In a small servo, the first compound gear spins on a fixed, hardened steel pin of 2 mm diameter at about 4,000 rpm. Your part is its pinion, which also carries the gear's wheel.

Set z = 0 at the pinion's lower end. A brass bush lies 0.05 mm below it. The next gear on the same pin begins at z = 3.75 and turns the same way, but far more slowly. The carried wheel is 1.2 mm thick, lies at z = 0 to 1.2, and brings in 24 mN m at stall. The mating wheel has 49 teeth of module 0.3, 20 degrees, shift −0.5. It lies at z = 1.7 to 3.2 on a centre 9 mm away. The ratio is 11:49.

Grease is applied once, at assembly. We need 60,000 pinions a year.

This pinion is gear and bearing at once, running fast on a steel pin with one filling of grease. Phosphor bronze does both jobs without a separate bush. The load allows it: 24 mN m at 1.65 mm is only 14.5 N on the teeth.

It is turned and reamed to 2.03 mm, then hobbed over its full length of 3.7 mm. That length also spaces the next gear on the pin.

Eleven teeth would be undercut at standard proportions. A shift of +0.5 thickens them, matches the wheel's −0.5, and raises the root to 2.85 mm. That leaves 0.41 mm of metal round the bore.

Over the first 1.2 mm the teeth are turned down to 3.6 mm. These stubs press into a matching eye in the carried wheel, which drives them by shape. A tight press would close the bore on the pin, so the press is light.

The model, in CadQuery:

```python
"""First pinion."""

from math import acos, cos, pi, radians, sin, tan
import cadquery as cq


class Gear:
    def __init__(self, module, teeth, shift, thin=0, angle=20):
        self.module = module
        self.teeth = teeth
        self.shift = shift
        self.thin = thin
        self.angle = angle


class Stub:
    def __init__(self, gear, d, length):
        self.gear = gear
        self.d = d
        self.length = length


PINION_1 = Gear(0.3, 11, 0.5)
WHEEL_1_FACE = 1.2
WHEEL_2_FACE = 1.5
GEAR_FLOAT = 0.2
GEAR_CLEAR = 0.3
GEAR_STEP = GEAR_FLOAT + GEAR_CLEAR
PINION_1_LENGTH = WHEEL_1_FACE + WHEEL_2_FACE + 2 * GEAR_STEP
STUB_1 = Stub(PINION_1, 3.6, WHEEL_1_FACE)
EDGE = 0.1
PIN_BORE = 2.03


def polar(r, angle):
    return r * cos(angle), r * sin(angle)


def tip_d(gear):
    return gear.module * (gear.teeth + 2 + 2 * gear.shift)


def root_d(gear):
    return gear.module * (gear.teeth - 2.5 + 2 * gear.shift)


def half_tooth(gear, r):
    """Half the angle that a tooth fills at radius r."""
    pressure, pitch_r = radians(gear.angle), gear.module * gear.teeth / 2
    thick = gear.module * (pi / 2 + 2 * gear.shift * tan(pressure)) - gear.thin
    roll = acos(min(1, pitch_r * cos(pressure) / r))
    return thick / (2 * pitch_r) + tan(pressure) - pressure - tan(roll) + roll


def teeth(gear):
    """An involute outline with one tooth on +X."""
    root, tip = root_d(gear) / 2, tip_d(gear) / 2
    foot = max(root, gear.module * gear.teeth / 2 * cos(radians(gear.angle)))
    flank, step = (foot, (foot + tip) / 2, tip), 2 * pi / gear.teeth
    undercut = foot - root > 0.02
    outline = cq.Workplane("XY").moveTo(*polar(foot, -half_tooth(gear, foot)))
    for k in range(gear.teeth):
        rise, fall = ([polar(r, k * step + side * half_tooth(gear, r)) for r in flank] for side in (-1, 1))
        outline = outline.threePointArc(rise[1], rise[2]).lineTo(*fall[2]).threePointArc(fall[1], fall[0])
        gap = [k * step + half_tooth(gear, foot), (k + 1) * step - half_tooth(gear, foot)]
        floor = [polar(root, a) for a in gap] if undercut else []
        for point in [*floor, polar(foot, gap[1])]:
            outline = outline.lineTo(*point)
    return outline.close()


def bored(bore, length, outside):
    """A half section: the outside, closed by a bore with a lead-in at each end."""
    r = bore / 2
    return [(r + EDGE, 0), *outside, (r + EDGE, length), (r, length - EDGE), (r, EDGE)]


def pinion_outside(stub, length):
    """A pinion's blank from its stub end."""
    r, tip = stub.d / 2, tip_d(stub.gear) / 2
    return [(r - EDGE, 0), (r, 2 * EDGE), (r, stub.length), (tip, stub.length), (tip, length - EDGE), (tip - EDGE, length)]


stub = STUB_1
length = PINION_1_LENGTH
bore = PIN_BORE

outside = [(r + 0.01 * (r == tip_d(stub.gear) / 2), z) for r, z in pinion_outside(stub, length)]
blank = cq.Workplane("XZ").polyline(bored(bore, length, outside)).close().revolve(360, (0, 0), (0, 1))

result = teeth(stub.gear).extrude(length).intersect(blank)
```
